- Parks a drone's folded arm against the body on the road. The arm turns on a vertical hinge, which bears its weight; the clip only stops it swinging out.
- Mates with a carbon tube, 40 mm outside, running level and parallel to the body's side wall. Datum: the tube's axis, 68 from the wall.
- The wall is 4 thick and leans 1°.
- Fixing ground starts 12 from the axis and ends 70 from it, with free space behind the wall from 20 on. At two places this ground lies below the tube, at two above.
- The arm is pushed in and pulled out by hand, level, thousands of times. It should hold to about 70 N.
- Must not scratch the tube. Sun, spray, cold mornings.
- 8,000 a year, four to a drone.

Snapping over a carbon tube thousands of times asks for something that bends a long way and stays softer than the tube. I use a hard TPU, Shore 74 D, injection-moulded.

The jaw is a C with a 40 mm bore, 7 thick and 16 wide. It wraps 122° each way from its back, so its mouth is about 34 wide and must open by 6 to pass the tube. That sets the snap; the 70 N has to be tested, hot and cold. Flared lips lead the tube in.

The fixing ground lies to one side, so two 4 mm struts carry the jaw from an offset foot, one nearly level and one slanting. The foot takes two M4 screws, 36 and 50 from the tube's axis, where there is room for nuts. The clip is symmetrical about its middle plane, so the same piece turned over serves above and below. The mould parts on that plane; the screw holes are drilled.

CAD program (CadQuery, mm):

```python
"""Arm clip. A springy C of Shore 74 D on two struts, meant to hold the folded arm up to about 70 N.
The foot's back lies on x = 0; the tube's axis runs along Y at x = 68, z = 28."""

import math
import cadquery as cq

SIDES = (1, -1)
TUBE_D = 40
CLIP_REACH, CLIP_RISE, CLIP_W, CLIP_T, CLIP_RING, CLIP_JAW, CLIP_SCREWS = 68, 28, 16, 4, 7, 122, (-8, -22)  # to meet an arm folded parallel to the body's side wall
DRAFT = 0.6


def sin(degrees):
    return math.sin(math.radians(degrees))


def cos(degrees):
    return math.cos(math.radians(degrees))


def tan(degrees):
    return math.tan(math.radians(degrees))


def rect(x0, x1, y0, y1):
    return [(x0, y0), (x1, y0), (x1, y1), (x0, y1)]


half, r, ease = CLIP_W / 2, TUBE_D / 2, CLIP_W / 2 * tan(DRAFT)


def on_ring(angle, radius):
    return CLIP_REACH - radius * cos(angle), CLIP_RISE + radius * sin(angle)


(ux, uz), (lx, lz) = on_ring(4, r + 2), on_ring(-56, r + 2)
webs = [rect(0, CLIP_T, CLIP_SCREWS[1] - 7, 16), [(2, 11), (ux, uz - 2), (ux, uz + 2), (2, 15)], [(2, -1), (lx + 3, lz - 2), (lx - 2, lz + 2), (2, 3)]]

lips = []  # lead-in lips
for t in SIDES:
    x, z = on_ring(t * CLIP_JAW, r + CLIP_RING / 2 + 0.1)
    lips.append([(x - 2, z - t * 2), (x + 8, z + t * 1), (x + 7, z + t * 5), (x - 1, z + t * 2.6)])

part = (
    cq.Workplane("XY")
    .polyline([(-r, 0), (-r - ease, half), (-r - CLIP_RING + ease, half), (-r - CLIP_RING, 0), (-r - CLIP_RING + ease, -half), (-r - ease, -half)])
    .close()
    .revolve(2 * CLIP_JAW, (0, 0, 0), (0, 1, 0))
    .rotate((0, 0, 0), (0, 1, 0), -CLIP_JAW)
    .translate((CLIP_REACH, 0, CLIP_RISE))
)
for s in SIDES:
    for outline in webs + lips:
        part = part.union(cq.Workplane("XZ").polyline(outline).close().extrude(s * half, taper=DRAFT))

result = (
    part.copyWorkplane(cq.Workplane("YZ", origin=(CLIP_T, 0, 0)))
    .pushPoints([(0, z) for z in CLIP_SCREWS])
    .hole(4.5)
)
```
